Steam and wiping water must stay out where a moulded cap meets the cast housing of a robot joint; the arm has two such joints, so 1,600 seals are needed a year. The seal lies on a flat rim 110 mm in outside diameter, round a lip 105.7 mm across and 3 mm high, and the cap's foot, 110 mm outside and 106 mm inside, comes to rest 1.3 mm above that rim. Only three M2.5 screws pull the cap down, its foot is not perfectly flat, and it comes off at every repair.

With three small screws 120° apart, the seal has to be soft, or the cap bows between them. Closed-cell foam gives way easily and does not soak up water.

I make it 2 mm thick. In the 1.3 mm gap it is squeezed by 0.7 mm, or 35%, which leaves room for a foot that is a few tenths out of flat. Even at 0.1 MPa, its 728 mm² press back with only 73 N.

The ring is 110 mm outside and 105.7 mm inside, so the lip centres it and its edge ends flush with the barrel. That makes it only 2.15 mm wide, and it needs care in handling. A flat ring comes off a steel-rule die in one stroke, with no mould.

The model, in build123d:

```python
"""Large cap gasket."""

from build123d import *

CLOSE = 0.01  # off a pilot or shaft that centres the cam or an encoder ring, H6/h5
TIGHT = 0.02  # on a pressed pin or pilot; half of it on a bearing seat, k5
BAND_T = 1.5
SEAM_GAP = 0.5
TURNING_GAP = 2
LIP, LIP_PLAY = 3, 0.3  # centres the cap
CAP_WALL = 2
CAP_SCREW_INSET = 5.2
GASKET_T = 2
PILOT = 3  # of the output flange on the toothed ring, and of the adapter in the carrier
CAM_WEB = 3
CAM_PILOT = 1.5
ADAPTER_T, CARRIER_WALL, WINDING_GAP = 4, 10.5, 1
SEAL_W = 4
SEAL_WALL = 1.5
TRACK_UNDER, TRACK_RAMP = 0.2, 1  # the seal's track is thinner than the front bearing, which passes it without touching
SHOULDER_T = 1.2
SNAP_GROOVE = 1.3
SNAP_LAND = 0.8
TAPPED = 7.5  # depth of the small blind threads


class Joint:
    """One size of joint. Its z runs along the axis toward the cap, from where the branch (along x) crosses it."""
    ring_pilot = PILOT

    def __init__(self):
        self.neck = self.barrel - 1  # branch and link ends
        self.collar = self.barrel - 2 * BAND_T
        self.room = self.barrel - 2 * self.wall
        self.lip = self.barrel - 2 * CAP_WALL - LIP_PLAY
        self.flange_face = -self.front - self.band / 2
        self.flange_back = -self.front + self.band / 2
        self.wear_seat = self.flange_back + SEAM_GAP
        self.nose = self.wear_seat + TURNING_GAP
        self.spline_face = self.flange_back - self.ring_pilot
        self.shaft_face = self.spline_face + 4 + CAM_WEB
        self.brim = self.spline_face + self.gear_len
        self.ring_face = self.brim - self.ring_len
        self.carrier_face = self.brim + ADAPTER_T
        self.seat = self.carrier_face + self.carrier_flange
        self.hub_end = self.carrier_face + self.front_bearing[2]
        self.washer_seat = self.carrier_face - self.washer_high
        self.seal_face = self.washer_seat - SEAL_WALL - SEAL_W
        self.stack_from = self.hub_end + WINDING_GAP + self.winding
        self.stack_to = self.stack_from + self.stack
        self.floor = self.stack_to + self.winding + WINDING_GAP
        self.deck = self.floor + CARRIER_WALL
        self.rear_from = self.floor + SHOULDER_T
        self.rear_to = self.rear_from + self.rear_bearing[2]
        self.cap_seat, self.cap_circle = self.rim + LIP, self.barrel - 2 * CAP_SCREW_INSET
        self.tube = self.steady[0]
        self.shaft_bore = self.tube + 2
        self.shaft_hollow, self.hollow_from = self.steady[1] - 1.5, self.shaft_face + TAPPED + 2
        self.motor_pilot = self.motor + 1
        self.shaft_nose = self.front_bearing[0] - 1
        self.shaft_tail = self.rear_bearing[0] - 1
        self.cam_seat = (self.shaft_nose - CLOSE, self.shaft_face, self.shaft_face + CAM_PILOT + 1)  # diameter, from, to
        self.seal_track = (self.front_bearing[0] - TRACK_UNDER, self.cam_seat[2] + 1.5, self.carrier_face - TRACK_RAMP)
        self.front_seat = (self.front_bearing[0] + TIGHT / 2, self.carrier_face, self.hub_end)
        self.rear_seat = (self.rear_bearing[0] + TIGHT / 2, self.rear_from, self.rear_to + SNAP_GROOVE + SNAP_LAND)
        self.brim_oring = self.brim_bore + 4
        self.spline_oring = self.output_circle - 6
        self.branch_seam = Pos(self.branch, 0, 0) * Rot(0, 90, 0)


class ArmJoint(Joint):
    """What J1, J2 and J3 share"""
    family = "Arm"
    front_bearing, rear_bearing, steady = (30, 42, 7), (25, 37, 7), (15, 21, 4)  # 6806, 6805, 6702
    clip_groove, clip_width = 21.5, 1.75
    washer, washer_high, washer_free, preload = (41.6, 35, 0.5), 2, 4, 75  # outside, bore, thickness; heights; N
    cam_circle, cam_screw = 23, 3
    brake, brake_circle, brake_watts = 52, 46, 7
    motor_ring, motor_track, motor_scale = 55, 42, ("iC-MU", 64)  # outside and inside of the tracks; sensor and pole pairs
    output_ring, output_scale = 33.5, ("iC-MU150", 32)
    pillar_circle, board = 62, 72


class LargeJoint(ArmJoint):
    """J1 and J2."""
    name = "Large"
    barrel, front, back, branch, band = 110, 77, 68, 64, 11  # front and branch end at the middle of their bands
    rim, blend = 57.5, 3
    wall, front_bore, branch_bore, socket, seam_screws, seam_screw = 4, 102, 95, 100, 10, 4
    gear, gear_len, ring_len, teeth, spline, brim_bore = 90, 29, 20.5, 51, 70, 70  # size 20
    gear_circle, gear_screws, output_circle, output_screws = 84, 12, 62, 16
    motor, motor_gap, rotor_bore, stack, winding, motor_rim = 70, 51, 40, 14, 5, 2
    carrier, carrier_flange, lead_radius, gear_screw_len, grommet = 78, 3.5, 31, 35, 3.5
    rated, peak, torque_constant, brake_piece = 52, 107, 0.15, "Arm brake"  # N m at the joint; N m/A at the motor


LARGE = LargeJoint()
outside = LARGE.barrel
bore = LARGE.lip
thickness = GASKET_T

with BuildPart() as part:
    with BuildSketch():
        Circle(outside / 2)
        Circle(bore / 2, mode=Mode.SUBTRACT)
    extrude(amount=thickness)

result = part.part
```
